Two screened cables side by side must have their folded-back screens pressed on a steel shelf and earthed to it, for good, with at least 2 N each. The shelf is of DC01, painted black. The cables are 6 to 8 mm across over the screen, and either may be thin while the other is thick.

Sizes in mm, from the shelf's top and the middle between the cables. An M3 pan head screw, head 5.6, goes into the shelf at the middle. Each cable runs on to a tie point 7.75 to its side. The next pair's middle is 31 away, and a lid lies 11 above the shelf. Fitters place the cables by hand, and may change them later.

The cabinet is dry, at -10 to 60 °C. The yearly need is 240,000.

Since the two cables may differ, each gets a spring of its own: a wing on either side of a common seat. The part is one strip, 12 wide and 0.15 thick, of hard 301 stainless steel, which needs no plating. It is stamped and formed in a progressive die, then tumbled to take off sharp edges.

Legs rise 4.8 either side of the screw to 7.5, and bring a 6 mm cable's middle close to the line of its tie. The wings then reach out over the cables and turn down at 55 degrees, which hooks each cable against its leg.

All bends have an inside radius of 1.6, over ten thicknesses, which hard strip asks for. Between them the seat keeps 6.2 of flat for the 5.6 screw head.

I estimate 3 N on a cable of 6 and 10 N on one of 8, to be tested. At 8 the strip works close to the strain it springs back from.

The shelf's paint keeps the screens off its metal. As drawn, their only way to earth is through the clamp and the thread of its screw, which paint may block too. Before the shelf is made, it must be zinc plated, and masked from the paint under each clamp, at least 12 along the cables and 13 to either side of the screw.

CAD program (CadQuery, mm):

```python
"""Screen clamp."""

from math import copysign, cos, radians, sin, tan
import cadquery as cq

M3_CLEAR = 3.4
CLAMP_T = 0.15
CLAMP_W = 12
CLAMP_SEAT, CLAMP_H, WING_L, WING_ANGLE, WING_TIP, WING_TIP_ANGLE = 4.8, 7.6, 2.8, 6, 5.8, 55
CLAMP_RADII = [1.6] * 6


def toward(point, length, angle):
    return point[0] + length * cos(radians(angle)), point[1] + length * sin(radians(angle))


def sheet_side(line, radii, offset):
    """One side of a bent sheet: its start, three points for each bend, and its end."""
    corners = [cq.Vector(*p) for p in line]
    ways = [(q - p).normalized() for p, q in zip(corners, corners[1:])]
    shifts = [cq.Vector(-w.y, w.x) * offset for w in ways]
    points = [corners[0] + shifts[0]]
    for i, r in enumerate(radii):
        corner, a, b = corners[i + 1], ways[i], ways[i + 1]
        half = a.getAngle(b) / 2
        inward = (b - a).normalized()
        center = corner + inward * (r / cos(half))
        bend_r = r - offset * copysign(1, a.cross(b).z)
        points += [
            corner - a * (r * tan(half)) + shifts[i],
            center - inward * bend_r,
            corner + b * (r * tan(half)) + shifts[i + 1],
        ]
    points.append(corners[-1] + shifts[-1])
    return [(p.x, p.y) for p in points]


def bent(plane, line, t, radii):
    """The section of a bent sheet, from the corners of its middle line and their inside radii."""
    middle_radii = [r + t / 2 for r in radii]
    left = sheet_side(line, middle_radii, t / 2)
    right = sheet_side(line, middle_radii, -t / 2)[::-1]
    section = cq.Workplane(plane).moveTo(*left[0])
    for side in (left, right):
        if side is right:
            section = section.lineTo(*side[0])
        for i in range(1, len(side) - 1, 3):
            section = section.lineTo(*side[i]).threePointArc(side[i + 1], side[i + 2])
        section = section.lineTo(*side[-1])
    return section.close()


def clamp_line():
    knee = toward((CLAMP_SEAT, CLAMP_H), WING_L, -WING_ANGLE)
    wing = [(CLAMP_SEAT, CLAMP_T / 2), (CLAMP_SEAT, CLAMP_H), knee, toward(knee, WING_TIP, -WING_TIP_ANGLE)]
    return [(-x, z) for x, z in reversed(wing)] + wing


clamp = bent("XZ", clamp_line(), CLAMP_T, CLAMP_RADII).extrude(CLAMP_W / 2, both=True)
clamp = clamp.cut(cq.Workplane("XY").circle(M3_CLEAR / 2).extrude(CLAMP_H / 2, both=True))

result = clamp
```
